The user of a laboratory instrument presses its switches through this outer face, often in gloves.

Sizes are from the middle of the flat plate behind it, x right, y up, in mm.

- The plate is 291 x 107, corners R2, in a recess of 291.6 x 108.2. Its face lies 0.25 below the case.
- Single switches: (-86, 1), (-86, -12), (-49, -27), (8, -27), (60, -12), (81.5, -12), (109, -12), (109, -34).
- Up/down pairs, one key each: x = -102.5, -65.5, -49, -28.5, -12, 8, 28, at y = 0.5 and -11.5.
- Plungers stand 0.3 above the plate, click within 0.25, and must not be pressed at rest.
- A clear display sheet, 158 x 22, lies flush in the plate at (-28.5, 19). Hold its edges and leave 150 x 16 in view.
- Four lamps at x = 67, y = 13.5 to 23.1, must show.
- Wiped with 70% ethanol. 1,500 a year.

One sheet of 0.254 mm PET covers all the keys, so there are no gaps round the keys to clean. It fills the step between plate and case and ends flush.

The keys are embossed in the hot film; the outline and window are then routed. Each field rises 0.5 mm, which leaves 0.2 mm over a plunger at rest. The seven pairs get fields of 13 x 23 mm that can be pressed at either end. The other eight are single fields.

The fields' flanks slope at 45°, where the film thins to 0.254 x cos 45° = 0.18 mm. At least 3 mm of flat film stays between fields, to bond to the plate.

The window is 154 x 18 mm, so the film laps the clear sheet by 2 mm all round. Over the lamps the film stays whole, so its print must leave them clear. The price is a stiffer key than the bare switch.

CAD program (CadQuery, mm):

```python
"""Overlay."""

import cadquery as cq

KEYPAD = (291, 107)
LCD_AT = (-28.5, 19)
LCD_VIEW = (154, 18)
KEYS = [*[(x, -5.5, 13, 23) for x in (-102.5, -65.5, -49, -28.5, -12, 8, 28)],
        (-86, 1, 13, 10), (-86, -12, 13, 10), (-49, -27, 13, 12), (8, -27, 13, 12),
        (60, -12, 13, 13), (81.5, -12, 24, 13), (109, -12, 24, 13), (109, -34, 24, 13)]
FILM = 0.254
EMBOSS = 0.5


def key_pads():
    """The insides of the embossed keys."""
    keys = cq.Sketch()
    for x, y, w, h in KEYS:
        keys = keys.push([(x, y)]).rect(w, h).reset()
    keys = keys.vertices().fillet(1.5).reset()
    return cq.Workplane("XY").placeSketch(keys).extrude(EMBOSS, taper=45)


lcd_window = (
    cq.Workplane("XY", origin=(*LCD_AT, 0))
    .rect(*LCD_VIEW)
    .extrude(FILM)
    .edges("|Z")
    .fillet(1.6)
)

overlay = (
    cq.Workplane("XY")
    .rect(*KEYPAD)
    .extrude(FILM)
    .edges("|Z")
    .fillet(2)
    .cut(lcd_window)
    .union(key_pads().translate((0, 0, FILM)))
    .cut(key_pads())
)

result = overlay
```
